This is the back of a car alarm remote's case, which carries the circuit board and guards a coin cell in drops. With depth from the seam and y from the ring end, the board's underside lies at 0, pressed down with about 30 N and by thumbs with 20 N more; a 20 mm cell centred at y = 20.5 hangs to 3.2 mm, and its sprung retainer, 14.4 mm wide with 5 mm legs at both ends along y and a 3 mm wide stop for the cell at x = -10.2, to 3.7 mm. The front shell, 40 mm long with end arcs of R29 (ring) and R38 and sides spreading 4.8° each from x = ±12.15 at y = 0, brings a lip 0.8 mm deep set 1.05 mm in, 2.8 mm bosses of the same depth at (±10, 4.5) and (±12.6, 35.2) for 1.4 x 5 mm screws with 2.7 mm heads, and half of a 6.6 x 2.7 mm ring slot at y = 3.8; 100,000 a year must each bear 50 N on the ring bar, and the mould has no slides.

The shell is an ABS tray, injection moulded and drawn straight along z. It is 5 mm deep: 3.7 mm for cell and retainer, 0.3 mm of air so that the retainer never touches, and a 1.0 mm floor there. The floor is 1.2 mm elsewhere.

Four curved ribs stand round the cell with 0.4 mm of clearance and a sloping lead-in. They keep the cell in during a drop and, with four standoffs, carry the board. The 8 mm gaps between them let the retainer's legs through. Four low rests, 0.15 mm short of the cell, back up the board under a hard push.

A rebate 0.9 mm deep takes the lip with 0.1 mm of play and leaves 0.95 mm of wall outside it, or 0.75 mm at the shallow grip scallops and 0.65 mm round the ring slot. The screw heads sink into 2.9 mm wells and clamp 1.5 mm of plastic against the bosses. The ring bar is solid.

CAD program (FreeCAD, mm):

```python
"""Rear shell. z runs from the back's outer face at 0 to the seam at 5, so the brief's depth is 5 - z."""

import FreeCAD as App
import Part
from FreeCAD import Vector
from math import acos, asin, cos, degrees, radians, sin, tan

LENGTH = 40
HALF_FOOT, SIDE_ANGLE = 12.15, 4.8  # half width where the sides would reach y = 0, and their spread
TOP_R, BOTTOM_R, CORNER_R = 38, 29, 2.6
BLEND = 2.3
NOSE_Y, NOSE_ANGLE, NOSE_BLEND = 6.6, 18, 1
SLOT_Y, SLOT_L, SLOT_W, SLOT_CHAMFER = 3.8, 6.6, 2.7, 0.3
SCALLOP_Y, SCALLOP_PITCH, SCALLOPS, SCALLOP_R, SCALLOP_DEPTH = 21.2, 4.7, 4, 3, 0.2
WALL, SIDE_WALL, TOWER_WALL, SEAM = 1.2, 1.6, 1.3, 5  # the sides are thicker, to take the lip
DRAFT, CORE_DRAFT, PLAY = 2, 1, 0.1
LIP_IN = 1.05
LIP_H = 0.8
LIP_GAP = 0.1
REBATE_LEAD = 0.15
ROOT_R = 0.3
SCREWS = [(10, 4.5), (12.6, 35.2)]
HEAD_Z = 2.7
BOSS_D = 2.8
CLEAR_D = 1.6
WELL_D = 2.9
WELL_WALL = 1
RIB_R, RIB, RIB_GAP, RIB_LEAD, GUSSET_L = 10.4, 1, 8, 0.4, 2
STANDOFF_D, STANDOFFS, RESTS, REST_GAP = 1.5, [(7.5, 8), (7, 35.7)], (17, 6), 0.15
RELIEF_D, RELIEF_SIZE, RELIEF_DEPTH = 19.8, (6, 22.6), 0.2  # floor under the retainer
BOSS_Z = SEAM - LIP_H
BOARD_Z = SEAM
CELL_D = 20
CELL_H = 3.2
CELL_Y, CELL_PLAY = 20.5, 0.2
STRIP = 0.3
STOP_W = 3
LEG_X = CELL_D / 2 + CELL_PLAY

# The slope at the ring end of the back
NOSE_PLANE = App.Placement(
    Vector(0, NOSE_Y, 0), App.Rotation(Vector(1, 0, 0), 180 - NOSE_ANGLE)
)


def nose_face(shape):
    """The shape's face on the slope."""
    normal = NOSE_PLANE.Rotation.multVec(Vector(0, 0, 1))
    return next(
        face
        for face in shape.Faces
        if isinstance(face.Surface, Part.Plane) and abs(face.Surface.Axis.dot(normal)) > 0.9999
    )


def inner_wires(face):
    return [wire for wire in face.Wires if not wire.isSame(face.OuterWire)]


def half_width(y, inset=0):
    return HALF_FOOT + y * tan(radians(SIDE_ANGLE)) - inset / cos(radians(SIDE_ANGLE))


def mirrored(points):
    """A symmetric outline from its right half."""
    return points + [(-x, y) for x, y in reversed(points) if x]


def polar(radius, angle):
    return radius * cos(radians(angle)), radius * sin(radians(angle))


def outline(rounds, z, grow=0):
    """A closed wire of arcs and the straight lines between them, offset outward by grow.

    Each round is a centre, a radius (negative where the outline is hollow) and the
    directions in which the outline faces at its start and end.
    """
    arcs = []
    for (x, y), radius, start, end in rounds:
        offsets = [polar(radius + grow, angle) for angle in (start, (start + end) / 2, end)]
        arcs.append([Vector(x + dx, y + dy, z) for dx, dy in offsets])
    edges = []
    for previous, arc in zip(arcs[-1:] + arcs, arcs):
        if previous[2].distanceToPoint(arc[0]) > 1e-6:
            edges.append(Part.makeLine(previous[2], arc[0]))
        edges.append(Part.Arc(*arc).toShape())
    return Part.Wire(edges)


def shield(inset=0):
    """The case's outline, set in at the sides and the ends."""
    top_y, corner_r = LENGTH - TOP_R, CORNER_R - inset
    spread = cos(radians(SIDE_ANGLE))
    # Directions from the end arcs' centres to the corners
    top = degrees(acos(half_width(top_y, CORNER_R) * spread / (TOP_R - CORNER_R))) - SIDE_ANGLE
    bottom = (
        degrees(acos(half_width(BOTTOM_R, CORNER_R) * spread / (BOTTOM_R - CORNER_R))) + SIDE_ANGLE
    )
    top_dx, top_dy = polar(TOP_R - CORNER_R, top)
    bottom_dx, bottom_dy = polar(BOTTOM_R - CORNER_R, -bottom)
    return [
        ((top_dx, top_y + top_dy), corner_r, -SIDE_ANGLE, top),
        ((0, top_y), TOP_R - inset, top, 180 - top),
        ((-top_dx, top_y + top_dy), corner_r, 180 - top, 180 + SIDE_ANGLE),
        ((-bottom_dx, BOTTOM_R + bottom_dy), corner_r, 180 + SIDE_ANGLE, 180 + bottom),
        ((0, BOTTOM_R), BOTTOM_R - inset, 180 + bottom, 360 - bottom),
        ((bottom_dx, BOTTOM_R + bottom_dy), corner_r, 360 - bottom, 360 - SIDE_ANGLE),
    ]


def drafted(rounds, z0, z1, draft_angle):
    """A prism that has the outline's size at z0 and narrows toward z1."""
    grow = -abs(z1 - z0) * tan(radians(draft_angle))
    return Part.makeLoft([outline(rounds, z0), outline(rounds, z1, grow)], True, True)


def drafted_rounds(points, diameter, z0, z1, draft_angle):
    """Round pegs that have the diameter at z0 and narrow toward z1."""
    height = abs(z1 - z0)
    end_r = diameter / 2 - height * tan(radians(draft_angle))
    peg = Part.makeCone(diameter / 2, end_r, height, Vector(0, 0, z0), Vector(0, 0, z1 - z0))
    peg.rotate(Vector(0, 0, 0), Vector(0, 0, 1), 90)  # keeps the seam off the scallops
    return [peg.translated(Vector(x, y, 0)) for x, y in points]


def shell_form(depth=0):
    """The shell's skin from the seam to its face, or the same form so much deeper under the face."""
    inset = depth * SIDE_WALL / WALL
    beyond_nose = Part.makeBox(
        2 * LENGTH, 2 * LENGTH, LENGTH, Vector(-LENGTH, -LENGTH, -depth)
    )
    beyond_nose.Placement = NOSE_PLANE
    form = drafted(shield(inset), SEAM, depth, DRAFT)
    rim = [edge for edge in form.Edges if abs(edge.CenterOfMass.z - depth) < 0.01]
    return form.makeFillet(BLEND - inset, rim).cut(beyond_nose)


def ring_tower(grow=TOWER_WALL):
    """The wall round the key ring slot, run into the bar below it."""
    x, radius = (SLOT_L - SLOT_W) / 2, SLOT_W / 2 + grow
    return [
        ((x, SLOT_Y), radius, 0, 90),
        ((-x, SLOT_Y), radius, 90, 180),
        ((-x, -SLOT_Y), radius, 180, 270),
        ((x, -SLOT_Y), radius, 270, 360),
    ]


def scallops():
    """Grip cuts in both sides, drafted from the seam to the face."""
    ys = [SCALLOP_Y + (i - (SCALLOPS - 1) / 2) * SCALLOP_PITCH for i in range(SCALLOPS)]
    centres = mirrored([(half_width(y, SCALLOP_DEPTH - SCALLOP_R), y) for y in ys])
    return drafted_rounds(centres, 2 * SCALLOP_R, SEAM, 0, -DRAFT)


def at_screws(diameter, z0, z1, draft_angle):
    """A boss or a hole at each screw."""
    return drafted_rounds(mirrored(SCREWS), diameter, z0, z1, draft_angle)


def hollow(boss_d):
    """The room inside the shell, round the bosses and the key ring slot's wall, with rounded roots."""
    form = shell_form(WALL)
    cores = [drafted(ring_tower(), SEAM, 0, -CORE_DRAFT)]
    cores += at_screws(boss_d, SEAM, 0, -CORE_DRAFT / 2)
    skin = form.Shells[0]

    def is_root(edge):
        """Whether a core meets the skin here, below the seam."""
        if abs(edge.CenterOfMass.z - SEAM) < 0.01:
            return False
        middle = Part.Vertex(edge.valueAt((edge.FirstParameter + edge.LastParameter) / 2))
        return (
            min(middle.distToShape(core)[0] for core in cores) < 0.001
            and middle.distToShape(skin)[0] < 0.001
        )

    room = form.cut(cores)
    return room.makeFillet(ROOT_R, [edge for edge in room.Edges if is_root(edge)])


def bare_shell(boss_d):
    """The hollow form, a boss in each corner, the walled key ring slot and the grip scallops."""
    slot_x = (SLOT_L - SLOT_W) / 2
    slot = drafted(
        [((slot_x, SLOT_Y), SLOT_W / 2, -90, 90), ((-slot_x, SLOT_Y), SLOT_W / 2, 90, 270)],
        SEAM,
        0,
        -CORE_DRAFT / 2,
    )
    shell = shell_form()
    shell = shell.makeFillet(NOSE_BLEND, nose_face(shell).Edges).cut(slot)
    slot_rim = [edge for wire in inner_wires(nose_face(shell)) for edge in wire.Edges]
    shell = shell.makeChamfer(SLOT_CHAMFER, slot_rim)
    return shell.cut(hollow(boss_d)).cut(scallops())


def lip_form(inset, height):
    """Round the whole inside, with the key ring slot left outside."""
    down = Vector(0, 0, -height)
    tower = Part.Face(outline(ring_tower(inset - SIDE_WALL + TOWER_WALL), SEAM)).extrude(down)
    lip = Part.Face(outline(shield(inset), SEAM)).extrude(down).cut(tower)
    upright = [edge for edge in lip.Edges if abs(edge.tangentAt(edge.FirstParameter).z) > 0.999]
    ends = sorted(upright, key=lambda edge: edge.CenterOfMass.y)[:2]
    return lip.makeFillet(SIDE_WALL + ROOT_R - inset, ends)


def gusseted_rib():
    """The outline of one rib round the origin, with its gusset along x."""
    radius, outer_r = ROOT_R + PLAY, RIB_R + RIB
    # Directions from the origin to the rounds at the gusset's foot and at the rib's end
    foot = degrees(asin((RIB / 2 + radius) / (outer_r + radius)))
    outer = degrees(acos((RIB_GAP / 2 + radius) / (outer_r - radius))) - 45
    inner = degrees(acos((RIB_GAP / 2 + radius) / (RIB_R + radius))) - 45
    half = [
        ((outer_r + GUSSET_L - radius, RIB / 2 - radius), radius, 0, 90),
        (polar(outer_r + radius, foot), -radius, 90, foot),
        ((0, 0), outer_r, foot, outer),
        (polar(outer_r - radius, outer), radius, outer, 135),
        (polar(RIB_R + radius, inner), radius, 135, 180 + inner),
    ]
    other_half = [((x, -y), r, 360 - end, 360 - start) for (x, y), r, start, end in reversed(half)]
    return half + [((0, 0), -RIB_R, 180 + inner, 180 - inner)] + other_half


# Tray for the board and cell
shell = bare_shell(WELL_D + 2 * WELL_WALL)

# Rebate for the front shell's lip, with a lead-in
shell = shell.cut(lip_form(LIP_IN - PLAY, LIP_H + LIP_GAP))
seam_face = max(shell.Faces, key=lambda face: face.CenterOfMass.z)
rebate_rim = max(inner_wires(seam_face), key=lambda wire: wire.Length)
shell = shell.makeChamfer(REBATE_LEAD, rebate_rim.Edges)

# At each screw a seat for the front shell's boss, a well for the head and a clearance hole
shell = (
    shell.multiFuse(at_screws(BOSS_D, BOSS_Z - LIP_GAP, BOSS_Z, CORE_DRAFT))
    .cut(at_screws(WELL_D, HEAD_Z, 0, -CORE_DRAFT / 2))
    .cut(at_screws(CLEAR_D, BOSS_Z, HEAD_Z, -CORE_DRAFT))
)

# Four gusseted ribs round the cell and four standoffs carry the board
rib = drafted(gusseted_rib(), BOARD_Z, WALL / 2, -CORE_DRAFT / 2)
ribs = [
    rib.rotated(Vector(0, 0, 0), Vector(0, 0, 1), angle).translated(Vector(0, CELL_Y, 0))
    for angle in (45, 135, 225, 315)
]
standoffs = drafted_rounds(
    mirrored(STANDOFFS), STANDOFF_D, BOARD_Z, WALL / 2, -CORE_DRAFT / 2
)
shell = shell.multiFuse(ribs + standoffs)
floor = [
    face
    for face in shell.Faces
    if face.BoundBox.ZLength < 0.01 and abs(face.CenterOfMass.z - WALL) < PLAY
]
roots = [edge for face in floor for wire in inner_wires(face) for edge in wire.Edges]
shell = shell.makeFillet(ROOT_R, roots)

# The ribs lead the cell in; the floor is relieved, so that the retainer hangs clear
lead_in = Part.makeCone(
    RIB_R - PLAY, RIB_R + RIB_LEAD, 2 * RIB_LEAD, Vector(0, CELL_Y, BOARD_Z - 2 * RIB_LEAD)
)
relief_z = WALL - RELIEF_DEPTH
relief = Part.makeCylinder(RELIEF_D / 2, RELIEF_DEPTH, Vector(0, CELL_Y, relief_z))
relief = relief.multiFuse(
    [
        Part.makeBox(width, length, RELIEF_DEPTH, Vector(-width / 2, CELL_Y - length / 2, relief_z))
        for width, length in (RELIEF_SIZE, (2 * (LEG_X + STRIP), STOP_W + 2 * RIB_LEAD))
    ]
).removeSplitter()
shell = shell.cut(lead_in).cut(relief)

# Four rests just under the cell back the board against a hard push
rests = [
    Part.makeCylinder(
        STANDOFF_D / 2,
        BOARD_Z - CELL_H - REST_GAP - relief_z,
        Vector(x, CELL_Y + y, relief_z),
    )
    for x in (-RESTS[0] / 2, RESTS[0] / 2)
    for y in (-RESTS[1] / 2, RESTS[1] / 2)
]
result = shell.multiFuse(rests)
Part.show(result)
```
